A current sensor opens to take in a cable, and this is the housing of its swinging half. Measure from the centre of the 20.5 mm window: X across, Y up, Z along the cable.

The fixed half ends flat at Y 0. Its 4.8 mm wide knuckle, 3.8 mm in radius, sits at X -25.3; a 3 mm rivet with 10 mm grip goes through. The rivet has 0.1 mm of play, which must always be taken up the same way, or the reading shifts by 1%. An M2.5 x 6 screw with a 5 mm head enters a 3 mm deep insert at X 24.8, top at Y 0, and pulls 400 N. At X 21.3 stands a wedge, 1.2 mm thick, 4.6 wide along Z, 2 high, with 50° flanks.

Inside goes a half-ring core, radii 12.75 and 18.5, 6 wide, pole faces at Y 1, sealed in resin without clamping. A 19 x 14 mm label goes on top. Expect 70 °C, condensation and UL 94 V-0; 30,000 a year.

The hinge play decides the right-hand lug. It bears only as far as X 23.2 and is relieved by 0.15 mm beyond. The screw at 24.8 therefore pulls outside this heel and levers the hinge side up against the rivet, every time.

The seat under the screw head lies 3 mm above the split, which leaves 3 mm of thread for the insert. The 2.9 mm hole is loose, so that the wedge's socket, with 0.15 mm of play, does the aligning.

On the left, two 2.5 mm cheeks stand 5 mm apart round the knuckle.

The body is a tray open at the front, injection moulded in PBT-GF30 V0 with 1.7 mm walls. Two slides form its outline, so the split face and label pad come out flat. The split wall grows from 0.8 mm at the rim to 1 mm at the floor, where the pole faces rest. Three crush ribs, 0.2 mm tight, press them there while the resin cures. The pad is about 25 mm wide.

CAD program (CadQuery, mm):

```python
"""Upper shell."""

from math import atan2, cos, degrees, radians, sin, sqrt, tan
import cadquery as cq

WIDTH, DEPTH = 60, 16
RING_R, WINDOW_R = 21, 10.25  # the window passes a 20 mm cable
PAD_W, PAD_H, PAD_DRAFT = 25.4, 21.1, 1
WALL, SPLIT_WALL, EDGE_R, CORNER_R, ROOT_R = 1.7, 0.8, 0.5, 0.7, 0.45
DRAFT, TRAY_DRAFT = 0.6, 0.8
FRONT = DEPTH / 2
FLOOR = WALL - DEPTH / 2
LUG_X, LUG_R, LUG_W = 25.3, 3.8, 10
WEB_H, WEB_ANGLE = 7.5, 80  # where a lug's web meets the ring, and where it leaves the eye
KNUCKLE_W, HINGE_PLAY, HINGE_HOLE = 4.8, 0.2, 3.1
SCREW_X, CHANNEL_W, SEAT_H, SCREW_HOLE = 24.8, 6, 3, 2.9
HEEL_X, LUG_RELIEF = 23.2, 0.15
PILOT_X, PILOT_T, PILOT_W, PILOT_H, PILOT_ANGLE, PILOT_PLAY = 21.3, 1.2, 4.6, 2, 50, 0.15
CORE_OUT_R = 18.5
RIB_W, RIB_L, RIB_H, RIB_ANGLE, CRUSH, RIB_LEAD_IN = 1, 2.3, 3, 35, 0.2, 0.4


def lug_outline(side, eye=False):
    """A lug on the right (side 1) or left, whose web runs up; with eye, round for the hinge."""
    angle = radians(WEB_ANGLE)
    root_x = sqrt(RING_R**2 - WEB_H**2)
    start_x, start_y = LUG_X + LUG_R * cos(angle), LUG_R * sin(angle)
    inner = RING_R - 2 * WALL
    end_x = LUG_X - LUG_R if eye else LUG_X + LUG_R
    # the web's direction where it enters the ring
    chord = degrees(atan2(WEB_H - start_y, root_x - start_x))
    entry = radians(2 * chord - (WEB_ANGLE + 90))
    buried_x, buried_y = root_x + 0.5 * cos(entry), WEB_H + 0.5 * sin(entry)
    return (
        cq.Workplane("XY", origin=(0, 0, -LUG_W / 2))
        .moveTo(side * end_x, 0)
        .threePointArc(
            (side * (LUG_X + LUG_R * cos(angle / 2)), LUG_R * sin(angle / 2)),
            (side * start_x, start_y),
        )
        .tangentArcPoint((side * root_x, WEB_H), relative=False)
        .lineTo(side * buried_x, buried_y)
        .lineTo(side * inner, buried_y)
        .lineTo(side * inner, 0)
        .close()
    )


def lug(side, eye=False):
    """The lug as a solid, with rounded edges and a flat face at the split."""
    return (
        lug_outline(side, eye)
        .extrude(LUG_W)
        .faces("|Z")
        .edges()
        .filter(lambda e: abs(e.Center().y) > 0.1 and abs(e.Center().x) > RING_R - WALL - 0.5)
        .fillet(EDGE_R)
    )


def drafted_slot(side, y, width):
    """A slot across a lug, which widens upwards from height y."""
    foot, top = width / 2, width / 2 + RING_R * tan(radians(DRAFT))
    return (
        cq.Workplane("YZ", origin=(side * LUG_X - RING_R / 2, 0, 0))
        .polyline([(y, -foot), (y + RING_R, -top), (y + RING_R, top), (y, foot)])
        .close()
        .extrude(RING_R)
    )


def tray_outline(z, inset=0.0):
    """The inside of the upper tray at height z, with rounded corners."""
    wall = WALL + inset
    r, window = RING_R - wall, WINDOW_R + wall
    pad_x, pad_y = PAD_W / 2 - wall, PAD_H - wall
    split = SPLIT_WALL + inset
    root_y = sqrt(r**2 - pad_x**2)
    ring_x, window_x = sqrt(r**2 - split**2), sqrt(window**2 - split**2)
    mid_x, mid_y = r * cos(radians(30)), r * sin(radians(30))
    wire = (
        cq.Workplane("XY", origin=(0, 0, z))
        .moveTo(-window_x, split)
        .threePointArc((0, window), (window_x, split))
        .lineTo(ring_x, split)
        .threePointArc((mid_x, mid_y), (pad_x, root_y))
        .lineTo(pad_x, pad_y)
        .lineTo(-pad_x, pad_y)
        .lineTo(-pad_x, root_y)
        .threePointArc((-mid_x, mid_y), (-ring_x, split))
        .close()
        .val()
    )
    wire = wire.fillet2D(CORNER_R + inset, [v for v in wire.Vertices() if WALL < v.Y < r])
    return wire.fillet2D(CORNER_R - inset, [v for v in wire.Vertices() if v.Y > r])


def crush_rib():
    """Its sharp nose leads the core in and is crushed at the foot, which presses the pole faces home"""
    back = CORE_OUT_R + RIB_L

    def section(nose):
        flank = [(nose + RIB_W / 2, RIB_W / 2), (back, RIB_W / 2)]
        return [(nose, 0), *[(x, -y) for x, y in flank], *flank[::-1]]

    return (
        cq.Workplane("XY", origin=(0, 0, FLOOR))
        .polyline(section(CORE_OUT_R - CRUSH))
        .close()
        .workplane(offset=RIB_H)
        .polyline(section(CORE_OUT_R + RIB_LEAD_IN))
        .close()
        .loft()
    )


def tray_room():
    """The room in the tray, less its ribs. The upper pole faces bear on the foot of the split wall"""
    inset = (FRONT - FLOOR) * tan(radians(TRAY_DRAFT))
    room = cq.Workplane(
        obj=cq.Solid.makeLoft([tray_outline(FRONT), tray_outline(FLOOR, inset)], True)
    )
    room = (
        room.faces("<Z")
        .edges()
        .filter(lambda e: e.Center().y > WALL)
        .fillet(ROOT_R)
    )
    rib = crush_rib()
    for angle in (RIB_ANGLE, 90, 180 - RIB_ANGLE):
        room = room.cut(rib.rotate((0, 0, 0), (0, 0, 1), angle))
    return room


def pilot(play=0.0):
    """The wedge on the lower lug that steers the top into line as it shuts; with play, its socket"""
    height = PILOT_H + play
    foot = PILOT_W / 2 + play
    top = foot - height / tan(radians(PILOT_ANGLE))
    thickness = PILOT_T + 3 * play
    return (
        cq.Workplane("YZ", origin=(PILOT_X - thickness / 2, 0, 0))
        .polyline([(0, -foot), (height, -top), (height, top), (0, foot)])
        .close()
        .extrude(thickness)
    )


def lug_relief():
    """What is taken off the underside of the upper lug: the pilot's socket and all beyond the heel"""
    return (
        cq.Workplane("XY", origin=(HEEL_X, 0, 0))
        .box(LUG_W, LUG_RELIEF, LUG_W, centered=(False, False, True))
        .union(pilot(PILOT_PLAY))
    )


def make_upper_shell():
    hinge_gap = drafted_slot(-1, -LUG_R - 0.1, KNUCKLE_W + HINGE_PLAY)
    hinge_lug = lug(-1, eye=True).cut(hinge_gap)
    screw_lug = lug(1).cut(drafted_slot(1, SEAT_H, CHANNEL_W))

    back = cq.Workplane("XY", origin=(0, 0, -FRONT))
    pad_foot = PAD_H - PAD_H / 3
    pad_top = PAD_W / 2 - PAD_H / 3 * tan(radians(PAD_DRAFT))
    pad = (
        back.polyline(
            [(-PAD_W / 2, pad_foot), (PAD_W / 2, pad_foot), (pad_top, PAD_H), (-pad_top, PAD_H)]
        )
        .close()
        .extrude(DEPTH)
    )
    shell = (
        back.circle(RING_R)
        .extrude(DEPTH)
        .union(pad)
        .edges("|Z")
        .filter(lambda e: e.Center().y > 1)
        .fillet(CORNER_R)
    )
    lower_half = cq.Workplane("XY", origin=(0, -WIDTH / 2, 0)).box(WIDTH, WIDTH, 2 * DEPTH)
    shell = shell.cut(back.circle(WINDOW_R).extrude(DEPTH)).cut(lower_half)
    # rounds the edges of the front and back, but for those at the split
    shell = (
        shell.faces("|Z")
        .edges()
        .filter(lambda e: e.Center().y > 0.01)
        .fillet(EDGE_R)
    )

    shell = shell.union(hinge_lug).union(screw_lug).cut(tray_room()).cut(lug_relief())
    hinge_hole = back.center(-LUG_X, 0).circle(HINGE_HOLE / 2).extrude(DEPTH)
    screw_hole = (
        cq.Workplane(cq.Plane((SCREW_X, 0, 0), (1, 0, 0), (0, 1, 0)))
        .circle(SCREW_HOLE / 2)
        .extrude(SEAT_H)
    )
    return shell.cut(hinge_hole).cut(screw_hole)


result = make_upper_shell()
```
